The left cheek ties a fork carriage to its two left mast rollers, and 60 are needed a year. From the truck's nose (x) and the floor (z), with the forks down, the roller studs sit on its inner face at (207.5, 104) and (207.5, 434), each with a 12 mm pin and four M6 screws on a 20 mm square. Behind, it joins the carriage's stainless back plate at x 310 and a side plate that starts at x 252, both up to z 448. A leg passes below z 77, and the truck's side wall 7.5 mm outside. A fixed 3 mm apron at x 245 to 248 cuts down between rollers and carriage, to z 325 on the cheek when the forks are up. The upper roller pushes with up to 6.8 kN along the truck and 1.9 kN sideways; a 52 x 20 rib on the inner face helps from z 143 to 395.

The apron forces the upper roller onto a horn that rises ahead of it, joined to the carriage only below z 325. I cut horn and body as one 12 mm plate of 304 stainless, which welds to the stainless carriage without a change of metal.

The slot for the apron ends at z 308, 17 below the apron's lowest place. At the top it is 10 wide. Lower down it widens to 46.5 so that its bottom corners can have a radius of 23, because this is where the horn bends. The horn is 68 wide: 6.8 kN x 126 mm over 9,250 mm³ gives 93 MPa before the rib helps. The sideways push is left mainly to the rib.

The M6 screws are countersunk into the outer face, since a cap head would leave only 1.5 mm to the side wall. The pin holes are 12.2. The lower edge at z 80 clears the leg by 3.

The model, in build123d:

```python
"""Left cheek, drawn flat: x from the truck's nose, y up from the floor (the brief's z), its inner face on z = 0 and its outer face on top."""

import functools
import math
from build123d import *

LENGTH = 913
FORK_LENGTH = 595
HEEL = LENGTH - FORK_LENGTH
SIDES = (-1, 1)
MAST_FRONT = 170
MAST_DEEP = 75
MAST_BACK = MAST_FRONT + MAST_DEEP
FORK_T = 5
FORK_TOP = 85
CARRIAGE_TOP = 448
CARRIAGE_FRONT = 252
BACK_T = 8
CHEEK_T = 12
BACK_X = HEEL - BACK_T
HEEL_LOW = FORK_TOP - FORK_T
HORN_BACK = MAST_BACK - 3
HORN_ROOT = (308, 23)
GUIDE_X = MAST_FRONT + MAST_DEEP / 2
GUIDE_Z = (104, 434)
GUIDE_PIN = 12
GUIDE_PITCH = 20
GUIDE_HOLES = [(s * GUIDE_PITCH / 2, t * GUIDE_PITCH / 2) for s in SIDES for t in SIDES]
CLEAR = {3: 3.4, 4: 4.5, 5: 5.5, 6: 6.6, 8: 9}
SUNK_HEAD = 2.24
DOWN = (0, 0, -1)


def moved(points, dx, dy):
    return [(x + dx, y + dy) for x, y in points]


def seat(at, way):
    """The place of a screw or hole: z points out of the work."""
    return Location(Plane(at, z_dir=way))


def polygon(points):
    """A face through the points; a third number rounds that corner."""
    turn = sum(a[0] * b[1] - a[1] * b[0] for a, b in zip(points, points[1:] + points[:1]))
    with BuildSketch() as face:
        Polygon(*[p[:2] for p in (points if turn > 0 else points[::-1])], align=None)
        for p in points:
            if len(p) > 2:
                fillet(face.vertices().sort_by_distance((p[0], p[1], 0))[0], p[2])
    return face.sketch


def holes(points, d):
    with Locations(*points):
        Circle(d / 2, mode=Mode.SUBTRACT)


def chamfered(profile):
    """A turned profile of (radius, z), in which a third number chamfers that corner."""
    points = []
    for before, p, after in zip(profile[-1:] + profile[:-1], profile, profile[1:] + profile[:1]):
        for q in (before, after) if len(p) > 2 else ():
            share = p[2] / math.dist(p[:2], q[:2])
            points.append((p[0] + (q[0] - p[0]) * share, p[1] + (q[1] - p[1]) * share))
        points += [p] if len(p) == 2 else []
    return points


def turned(profile, mode=Mode.ADD):
    """Revolves a profile about z."""
    with BuildSketch(Plane.XZ) as section:
        add(polygon(chamfered(profile)))
    revolve(section.sketch, Axis.Z, mode=mode)


@functools.cache
def cutter(profile):
    with BuildPart() as tool:
        turned(list(profile))
    return tool.part


def countersunk(places, size, through):
    top, r = round(SUNK_HEAD * size + 0.04, 1) / 2, CLEAR[size] / 2
    tool = cutter(((0, 0), (top, 0), (r, r - top), (r, -through), (0, -through)))
    with Locations(*places):
        add(tool, mode=Mode.SUBTRACT)


def on_top(points, z):
    return [Pos(x, y, z) for x, y in points]


def beneath(points, z=0):
    return [seat((x, y, z), DOWN) for x, y in points]


def crook(root, low, r):
    """The slot in which the lid's apron hangs, from its back to its front, eased at the bottom with that radius."""
    back, knee = HORN_BACK + 2 * r + 0.5, low + 1.5 * r
    return [(root, knee + back - root, 10), (back, knee, r), (back, low, r), (HORN_BACK, low, r)]


side = -1

front, top = MAST_FRONT + 4, GUIDE_Z[1] + 24
with BuildPart() as cheek:
    with BuildSketch():
        add(polygon([(front, HEEL_LOW, 10), (BACK_X, HEEL_LOW), (BACK_X, CARRIAGE_TOP), (CARRIAGE_FRONT, CARRIAGE_TOP), *crook(CARRIAGE_FRONT, *HORN_ROOT), (HORN_BACK, top, 10), (front, top, 10)]))
        holes([(GUIDE_X, z) for z in GUIDE_Z], GUIDE_PIN + 0.2)
    extrude(amount=CHEEK_T)
    screws = [p for z in GUIDE_Z for p in moved(GUIDE_HOLES, GUIDE_X, z)]
    countersunk(on_top(screws, CHEEK_T) if side < 0 else beneath(screws), 6, CHEEK_T)

result = cheek.part
```
